Plug-in circuit boards slide into a rack on guides, one under each board and one above it, turned end for end. We need 4200 a year. They must fit to the rails without tools.

Heights are from the rails' top faces, y is back from the front rail's face, and x is right from the card's pitch line.

- Board: 1.6 mm thick, centred at x = 3.27, lower edge at 6.0 mm, rear corners chamfered 2 mm. A technician finds the groove by feel, in a narrow aisle.
- Rails: two flanges 1.8 mm thick, with facing edges at y = 31.5 and 141.1 and free space between. Each has a 2.5 mm hole at x = 2.54, at y = 28 and 144.6. Their spacing varies slightly. Beyond the flanges, open screw channels run along the top faces; a ridge between them, at y = 19.0 and 153.6, can carry a foot; its edges are rounded, which leaves a flat 0.4 mm wide.

The guide takes the card's weight and sideways pushes; the plugging force goes elsewhere. Cooling air, up to 55 °C, rises past it between live boards.

A guide has to catch a board offered by hand, hold it upright and clip to two rails. At 4200 a year, with hooks and a groove in one piece, it is injection moulded, in flame-retardant polycarbonate because the boards beside it are live.

The groove is 2.0 mm wide at its floor, 0.4 more than the board, and 2.5 mm deep. Over the last 5 mm it widens to 3.4 mm at that height, and its floor drops 1.8 mm. Both ends have this funnel, because the upper guide is turned end for end.

Four hooks catch the flange edges by 0.7 mm. They flex over 8.45 mm, so the strain is about 1.5 x 1.5 x 0.7/8.45² = 2 %, which polycarbonate takes. Nothing lies above the barbs, so the mould's core reaches them without slides.

The pegs are oval, 2.3 mm across and 1.7 along, to fit varying rail spacing. A foot 16 mm wide on each rail stops tipping, while the 5.4 mm channel leaves the air free. Draft is 1 degree on the channel, keel and feet, and also on the groove's walls, the pegs and the wings' inner ends: straight, these would drag on the mould as it opens. So the groove widens to 2.09 mm at its open side, and the pegs narrow to 2.24 by 1.64 mm at their tips.

The model, in CadQuery:

```python
"""Card guide. The origin is level with the rails' top faces, at x = 3.27 (the board's middle) and y = 86.3 (midway between the flanges)."""

import math

import cadquery as cq

HP = 5.08
HEIGHT = 177
RAIL_H = (HEIGHT - 156.45) / 2
RAIL_W = 25.5
FLANGE_Y, FLANGE_T = RAIL_W + 6, 1.8
PEG_Y = RAIL_W + 2.5
PARTS_X = 4.07  # the board's component face, IEC 60297-3-101
BOARD_L = 160
BOARD_H = 144.45
BOARD_T = 1.6
BOARD_X = PARTS_X - BOARD_T
BOARD_Z = (HEIGHT - BOARD_H) / 2
BACKPLANE_Y = BOARD_L + 15.6
INSULATOR_T = 3
BACK_RAIL_Y = BACKPLANE_Y - INSULATOR_T
GUIDE_L, GUIDE_W, GUIDE_WALL, GUIDE_GROOVE, GUIDE_DEPTH, GUIDE_LEAD = 150, 5.4, 1.6, 2, 2.5, 5
GUIDE_FLOOR, GUIDE_RAMP = BOARD_Z - RAIL_H - 0.25, 1.8
GUIDE_TOP = GUIDE_FLOOR + GUIDE_DEPTH
GUIDE_X, GUIDE_Y = BOARD_X + BOARD_T / 2, BACK_RAIL_Y / 2
HOOK_X, HOOK_Y, HOOK_Z = 6, GUIDE_Y - FLANGE_Y - 0.05, -FLANGE_T - 0.2
HOOK_W, HOOK_T, HOOK_R, HOOK_BARB, HOOK_LEAD, HOOK_WINDOW, WING_T = 4, 1.2, 0.8, 0.75, 1.8, 2, 1.8
GUIDE_SPAN = 2 * HOOK_X + HOOK_W
PEG_W, PEG_L = 2.3, 1.7  # oval, to take up the rails' spacing
DRAFT = 1
SLOPE = math.tan(math.radians(DRAFT))  # the draft's sideways step for each mm of height

peg_y, top = GUIDE_Y - PEG_Y, cq.Workplane("XY", origin=(0, 0, GUIDE_TOP))


def guide_hollows():
    """The groove, with a funnel at each end, and the room over each barb."""
    end = GUIDE_L / 2
    lead, beyond = end - GUIDE_LEAD, end + GUIDE_LEAD

    def outline(z):
        """The groove at height z: it widens upwards, and its funnels run on past the guide's ends."""
        groove = GUIDE_GROOVE / 2 + (z - GUIDE_FLOOR) * SLOPE
        mouth = groove + GUIDE_W - 2 - GUIDE_GROOVE
        return [
            (groove, -lead), (groove, lead), (mouth, beyond), (-mouth, beyond),
            (-groove, lead), (-groove, -lead), (-mouth, -beyond), (mouth, -beyond),
        ]

    hollows = (
        cq.Workplane("XY")
        .polyline(outline(0))
        .close()
        .workplane(offset=GUIDE_TOP)
        .polyline(outline(GUIDE_TOP))
        .close()
        .loft(ruled=True)
    )
    floor = (
        cq.Workplane("YZ", origin=(-GUIDE_W, 0, 0))
        .polyline([
            (-end, 0), (end, 0), (end, GUIDE_FLOOR - GUIDE_RAMP), (end - GUIDE_LEAD, GUIDE_FLOOR),
            (GUIDE_LEAD - end, GUIDE_FLOOR), (-end, GUIDE_FLOOR - GUIDE_RAMP),
        ])
        .close()
        .extrude(2 * GUIDE_W)
    )
    # the windows widen upwards from the barbs
    height, draft = GUIDE_TOP - HOOK_Z, 0.6
    widening = 2 * height * math.tan(math.radians(draft))
    windows = (
        cq.Workplane("XY", origin=(0, 0, GUIDE_TOP))
        .rarray(2 * HOOK_X, 2 * HOOK_Y + HOOK_WINDOW, 2, 2)
        .rect(HOOK_W + widening, HOOK_WINDOW + widening)
        .extrude(-height, taper=draft)
    )
    return hollows.cut(floor).union(windows)


wing, root, under, tip = HOOK_Y - GUIDE_W, HOOK_Y - HOOK_T, GUIDE_TOP - WING_T, HOOK_Z - HOOK_LEAD
inner, outer = HOOK_X - HOOK_W / 2, HOOK_X + HOOK_W / 2

# four snap hooks, hanging from two wings
side = (
    cq.Workplane("YZ", origin=(-GUIDE_SPAN, 0, 0))
    .polyline([
        (wing, GUIDE_TOP), (wing + WING_T * SLOPE, under), (root - 0.3, under), (root, tip), (HOOK_Y - 0.3, tip),
        (HOOK_Y + HOOK_BARB, HOOK_Z), (HOOK_Y, HOOK_Z), (HOOK_Y, GUIDE_TOP),
    ])
    .close()
    .extrude(2 * GUIDE_SPAN)
    .edges(cq.selectors.NearestToPointSelector((0, root - 0.3, under)))
    .fillet(HOOK_R)
    .mirror("XZ", union=True)
)
front = (
    cq.Workplane("XZ", origin=(0, GUIDE_L, 0))
    .polyline([
        (0, GUIDE_TOP), (0, under), (inner, under), (inner + 0.2, tip), (outer - 0.2, tip), (outer, GUIDE_TOP),
    ])
    .close()
    .extrude(2 * GUIDE_L)
    .edges(cq.selectors.NearestToPointSelector((inner, 0, under)))
    .fillet(HOOK_R)
    .mirror("YZ", union=True)
)
guide = side.intersect(front)

# channel
guide = guide.union(top.rect(GUIDE_W, GUIDE_L).extrude(-GUIDE_DEPTH - GUIDE_WALL, taper=DRAFT))

# deeper under the ramps
guide = guide.union(
    top.rarray(1, GUIDE_L - GUIDE_LEAD, 1, 2)
    .rect(GUIDE_W, GUIDE_LEAD)
    .extrude(-GUIDE_DEPTH - GUIDE_RAMP - HOOK_T, taper=DRAFT)
)

# keel, and on each rail the peg's seat and a wide foot
guide = (
    guide.union(top.rect(GUIDE_WALL, GUIDE_L).extrude(-GUIDE_TOP, taper=DRAFT))
    .union(top.rarray(1, 2 * peg_y, 1, 2).rect(GUIDE_W, PEG_W).extrude(-GUIDE_TOP, taper=DRAFT))
    .union(
        top.rarray(1, GUIDE_L - 3 * GUIDE_LEAD, 1, 2)
        .rect(GUIDE_SPAN, GUIDE_WALL)
        .extrude(-GUIDE_TOP, taper=DRAFT)
    )
)

# pegs, narrower towards their tips
pegs = (
    cq.Workplane("XY", origin=(HP / 2 - GUIDE_X, peg_y, 0))
    .ellipse(PEG_W / 2, PEG_L / 2)
    .workplane(offset=-FLANGE_T)
    .ellipse(PEG_W / 2 - FLANGE_T * SLOPE, PEG_L / 2 - FLANGE_T * SLOPE)
    .loft(ruled=True)
    .mirror("XZ", union=True)
)

result = guide.union(pegs).cut(guide_hollows())
```
